- Closes a motor's rear and carries its sliding bearing and encoder board. z runs rearward from the stator.
- Stack: 42.3 mm square, corners on 49.99. The rotor has 0.06 mm of air a side.
- Coil ends and insulator: an octagon 6.2 high, 19.15 mm from the axis, its two upper corners cut to 19.35 above z 0.8.
- Bearing 19 × 5, z 1.5 to 6.5, then a wave washer 1 mm high (25 N). A turning sleeve, 11.8 across, passes behind.
- Motor socket 9.75 wide, z 5.6 to 7.6, its inner end 14.3 mm above the axis, on a board 12 wide with a bore of 25 round the axis; plugged from above.
- Encoder board: bore 15, front face at z 13, M2 screws on radius 16 at 30°, 150° and 270°.
- Cover: mouth at z 9, 38.6 inside.
- Four M3 tie screws on a 31 square, 1 kN each; two heads sit at z 10, and the cover has bosses of 3.3 mm radius round the others, upper left and lower right from behind.
- Cable housing on top: M2.5 screws at z 4, 8.5 to each side, 100 N pull.
- 6,000 a year.

Many neighbours meet here, but only two need precision: the stack and the bearing. Corner lips 2 mm long hold the stack's ground corners, and their register is turned in one chucking with the bearing seat. The seat ends at z 7.5, which gives the washer its 1 mm.

Die casting in aluminium forms the rest. The coil pocket is 7.2 mm deep, 1 mm more than the insulator. A notch lets the motor plug in from above. It widens from 11.9 mm behind to 13 at the stack, because the die's halves slide shut there and need 3°.

Under the cable housing's screws the pocket would leave little more than 2 mm of wall. Filling its two upper corners gives each screw about 3 mm of thread.

A 1 mm spigot locates the cover. Three standoffs carry the encoder board, and a turned pilot of 14.85 mm centres it. The 12.5 mm bore leaves 0.35 round the sleeve.

CAD program (CadQuery, mm):

```python
"""Rear cap. y points up; the block is the cable housing."""

import math
import cadquery as cq

FRAME = 42.3  # over the stack; the caps' draft brings it to 42 at the flange
CORNER = 4
CORNER_BLEND = 1
HOLE_SQUARE = 31  # NEMA 17 mounting holes, M3, which the tie screws share
TIE_HOLE = 3.4
DRAFT = 1
CORE_DRAFT = 2
SHUT_OFF = 3  # on the edges of notches and slits, where the halves of a die or mould slide shut on each other
STOCK = 0.3  # on cast faces that are turned
CAST_FILLET = 0.8
BEARING_D = 19
BEARING_WIDTH = 5
BEARING_OFFSET = 1.5  # from the rotor cores
WASHER_HIGH = 1  # 1.9 when free, 25 N as fitted; the rotor spacer is faced to give this height, and with it the reader's gap
SHEET = 0.5
STATOR_SHEETS = 63
STACK = STATOR_SHEETS * SHEET
REGISTER_D = 50  # in the caps' lips
POLES = 8
POLE_PITCH = 360 / POLES
FRONT_CAP = 8.5
REAR_CAP = 9
REAR_LIP = 2
LIP_START = 14.3  # from the middle of a side
SEAM = 0.4  # between the rear cap and the cover
REGISTER_RELIEF = 0.1  # clears the stack's edge
LEAD_IN = 0.3
COIL_POCKET = 19.5  # octagon, from the axis
REAR_POCKET_DEPTH = 7.2
BEARING_BOSS_D = 23.6
BOSS_GAP = 0.5  # to the rotor
REAR_CAP_BORE = 12.5
SPIGOT_HEIGHT = 1
SPIGOT_PLAY = 0.15
WIRE_NOTCH = 11.9  # at its narrow end, behind the winding board
WIRE_NOTCH_BOTTOM = 14.1
CORNER_BOSS = 19.65  # from the axis: the pocket's two upper corners are filled for the block's front screws
CORNER_BOSS_AT = 1.2
STACK_AT = FRONT_CAP
REAR_CAP_AT = STACK_AT + STACK
STANDOFF_D = 4.4
STANDOFF = 3
ENCODER_BOARD_BORE = 15
BOARD_PILOT_D = ENCODER_BOARD_BORE - 0.15  # turned on the rear cap; it centres the reader on the shaft, and clears a bore that is routed to +-0.1
BOARD_PILOT = 1.4
BOARD_SCREW_D = 2
BOARD_TAP_DRILL = 1.6
BOARD_TAP_DEPTH = 4
BOARD_DRILL_DEPTH = 4.7
BOARD_SCREW_CIRCLE = 16
BOARD_SCREW_ANGLES = (30, 150, 270)
COVER_WALL = 1.7
TIE_BOSS = 3.3  # from the screw's centre
TIE_BOSS_PLAY = 0.3
BLOCK_SCREWS_ALONG = (4, 21)
BLOCK_SCREW_SIDE = 8.5
BLOCK_SCREW_D = 2.5
TIE_PLACES = [(sx * HOLE_SQUARE / 2, sy * HOLE_SQUARE / 2) for sx, sy in ((-1, 1), (1, -1), (1, 1), (-1, -1))]  # the first two hold the cover
BLOCK_SCREW_PLACES = [(x, side * BLOCK_SCREW_SIDE) for x in BLOCK_SCREWS_ALONG for side in (-1, 1)]
CORNER_BOSS_ANGLES = [POLE_PITCH * (k + 0.5) for k in (1, 2)]


def lean(depth, angle):
    return depth * math.tan(math.radians(angle))


def polar(radius, angle):
    return radius * math.cos(math.radians(angle)), radius * math.sin(math.radians(angle))


BOARD_SCREW_PLACES = [polar(BOARD_SCREW_CIRCLE, a) for a in BOARD_SCREW_ANGLES]
COVER_INSET = lean(REAR_CAP, DRAFT)


def level(z):
    return cq.Workplane("XY", origin=(0, 0, z))


def turned(points):
    """Radius and z of a turned shape."""
    return cq.Workplane("XZ").polyline(points).close().revolve(360, (0, 0, 0), (0, 1, 0))


def is_circle(radius):
    return lambda edge: edge.geomType() == "CIRCLE" and abs(edge.radius() - radius) < 0.01


def frame_outline(inset=0.0, corner_radius=CORNER_BLEND):
    side = FRAME - 2 * inset
    return (
        cq.Sketch()
        .rect(side, side)
        .vertices()
        .chamfer(CORNER - lean(2 * inset, 22.5) / math.sqrt(2))
        .reset()
        .vertices()
        .fillet(corner_radius)
    )


def octagon(apothem, corner_radius):
    radius = apothem / math.cos(math.radians(POLE_PITCH / 2))
    points = [polar(radius, POLE_PITCH * (k + 0.5)) for k in range(POLES)]
    return cq.Sketch().polygon(points + points[:1]).vertices().fillet(corner_radius)


def rectangle(z, x0, x1, y0, y1):
    return cq.Wire.makePolygon([cq.Vector(x, y, z) for x, y in ((x0, y0), (x1, y0), (x1, y1), (x0, y1))], close=True)


def wedge(*sections):
    return cq.Workplane(obj=cq.Solid.makeLoft(list(sections), True))


def tie_corner(place, reach):
    """The frame's corner at a tie screw, rounded at reach from the screw's centre."""
    centre = tuple(u + math.copysign(reach, u) for u in place)
    return cq.Sketch().push([centre]).rect(4 * reach, 4 * reach).reset().vertices().fillet(reach)


def block_screw_plane(along, side, origin):
    """Where a block screw enters the top of a casting whose own z starts at origin; its normal points out."""
    tilt = math.radians(DRAFT)
    return cq.Plane(
        origin=(side, FRAME / 2 - along * math.sin(tilt), REAR_CAP_AT - origin + along * math.cos(tilt)),
        xDir=(1, 0, 0),
        normal=(0, math.cos(tilt), math.sin(tilt)),
    )


def cap_lips(height):
    """Four corner lips that centre a cap on the stack, and the stock on the seat between them, as cast."""
    grow = lean(height, CORE_DRAFT)
    crown = level(0).placeSketch(frame_outline()).extrude(height, taper=CORE_DRAFT)
    return (
        crown
        .cut(level(0).circle(REGISTER_D / 2 - STOCK - grow).extrude(height, taper=-CORE_DRAFT))
        .cut(wedge(rectangle(0, -FRAME, FRAME, -LIP_START, LIP_START), rectangle(height, -FRAME, FRAME, -LIP_START - grow, LIP_START + grow)))
        .cut(wedge(rectangle(0, -LIP_START, LIP_START, -FRAME, FRAME), rectangle(height, -LIP_START - grow, LIP_START + grow, -FRAME, FRAME)))
        .union(level(0).circle(REGISTER_D / 2 - STOCK / 2).extrude(STOCK))
        .intersect(crown)
    )


def coil_pocket(depth):
    """The room for the coil ends round the bearing boss; it opens at z = 0 and goes to +z."""
    return (
        level(-STOCK)
        .placeSketch(octagon(COIL_POCKET, 1.5))
        .extrude(depth + STOCK, taper=CORE_DRAFT)
        .cut(level(BOSS_GAP).circle(BEARING_BOSS_D / 2).extrude(depth, taper=-CORE_DRAFT))
        .faces(">Z")
        .edges()
        .fillet(CAST_FILLET)
    )


def register_cut(height):
    """What the lathe takes out of the lips, from the seat at z = 0."""
    r = REGISTER_D / 2
    return [(0, 0), (r + REGISTER_RELIEF, 0), (r + REGISTER_RELIEF, 0.3), (r, 0.5), (r, height - LEAD_IN), (r + LEAD_IN, height), (0, height)]


def rear_cap_room():
    """What the die's core forms in the rear cap: coil pocket, bearing pocket and the notch for the motor socket."""
    top, floor = REAR_CAP + SPIGOT_HEIGHT, BEARING_OFFSET + BEARING_WIDTH + WASHER_HIGH - STOCK
    cored, end = BEARING_D / 2 - STOCK, top + STANDOFF + BOARD_PILOT
    grow, rise = lean(top + STOCK, SHUT_OFF), REAR_POCKET_DEPTH - CORNER_BOSS_AT
    boss = wedge(*[rectangle(z, CORNER_BOSS - less, FRAME, -FRAME / 4, FRAME / 4) for z, less in ((CORNER_BOSS_AT, 0), (REAR_POCKET_DEPTH, lean(rise, CORE_DRAFT)))])
    room = coil_pocket(REAR_POCKET_DEPTH)
    # bosses for the block's front screws
    for a in CORNER_BOSS_ANGLES:
        room = room.cut(boss.rotate((0, 0, 0), (0, 0, 1), a))
    room = room.union(wedge(
        rectangle(-STOCK, -WIRE_NOTCH / 2 - grow, WIRE_NOTCH / 2 + grow, WIRE_NOTCH_BOTTOM - lean(top + STOCK, DRAFT), FRAME / 2 + 1 + grow),
        rectangle(top, -WIRE_NOTCH / 2, WIRE_NOTCH / 2, WIRE_NOTCH_BOTTOM, FRAME / 2 + 1),
    ))
    room = room.union(turned([(0, 0), (cored, 0), (cored - lean(floor, CORE_DRAFT), floor), (REAR_CAP_BORE / 2 + lean(end - floor, CORE_DRAFT), floor), (REAR_CAP_BORE / 2, end), (0, end)]))
    return room.edges().filter(is_circle(cored - lean(floor, CORE_DRAFT))).fillet(0.5)


def rear_cap_casting():
    pilot, high = BOARD_PILOT_D / 2 + STOCK, STANDOFF + BOARD_PILOT
    cap = level(0).placeSketch(frame_outline()).extrude(REAR_CAP, taper=DRAFT).faces(">Z").edges().chamfer(SEAM)
    # spigot for the cover
    cap = cap.union(level(REAR_CAP).placeSketch(frame_outline(COVER_INSET + COVER_WALL + SPIGOT_PLAY, 1.5)).extrude(SPIGOT_HEIGHT, taper=10))
    for place in TIE_PLACES[:2]:
        cap = cap.cut(level(REAR_CAP).placeSketch(tie_corner(place, TIE_BOSS + TIE_BOSS_PLAY)).extrude(SPIGOT_HEIGHT, taper=-10))
    # pilot and standoffs for the encoder board
    base = REAR_CAP + SPIGOT_HEIGHT
    return (
        cap
        .union(level(base).circle(pilot + lean(high, CORE_DRAFT)).extrude(high, taper=CORE_DRAFT))
        .union(
            level(base)
            .pushPoints(BOARD_SCREW_PLACES)
            .circle(STANDOFF_D / 2 + lean(STANDOFF + STOCK, CORE_DRAFT))
            .extrude(STANDOFF + STOCK, taper=CORE_DRAFT)
        )
        .edges()
        .filter(is_circle(pilot + lean(high, CORE_DRAFT)))
        .fillet(CAST_FILLET)
        .union(cap_lips(REAR_LIP).rotate((0, 0, 0), (1, 0, 0), 180))
        .cut(rear_cap_room())
    )


seat, floor, top = BEARING_D / 2, BEARING_OFFSET + BEARING_WIDTH + WASHER_HIGH, REAR_CAP + SPIGOT_HEIGHT
pilot, board = BOARD_PILOT_D / 2, top + STANDOFF
cap = rear_cap_casting().cut(turned([(r, -z) for r, z in register_cut(REAR_LIP)]))
# sliding seat of the rear bearing
cap = cap.cut(turned([(0, BOSS_GAP), (seat + LEAD_IN, BOSS_GAP), (seat, BOSS_GAP + LEAD_IN), (seat, floor), (0, floor)]))
# pilot and seat of the encoder board
cap = cap.cut(turned([(pilot, board), (FRAME, board), (FRAME, board + BOARD_PILOT), (pilot - LEAD_IN, board + BOARD_PILOT), (pilot, board + BOARD_PILOT - LEAD_IN)]))
cap = cap.copyWorkplane(level(top)).pushPoints(TIE_PLACES).hole(TIE_HOLE, top + REAR_LIP)
cap = cap.copyWorkplane(level(board)).pushPoints(BOARD_SCREW_PLACES).hole(BOARD_SCREW_D, BOARD_TAP_DEPTH)
cap = cap.copyWorkplane(level(board)).pushPoints(BOARD_SCREW_PLACES).hole(BOARD_TAP_DRILL, BOARD_DRILL_DEPTH)
for place in BLOCK_SCREW_PLACES[:2]:
    cap = cap.cut(cq.Workplane(block_screw_plane(*place, REAR_CAP_AT)).circle(BLOCK_SCREW_D / 2).extrude(-5))

result = cap
```
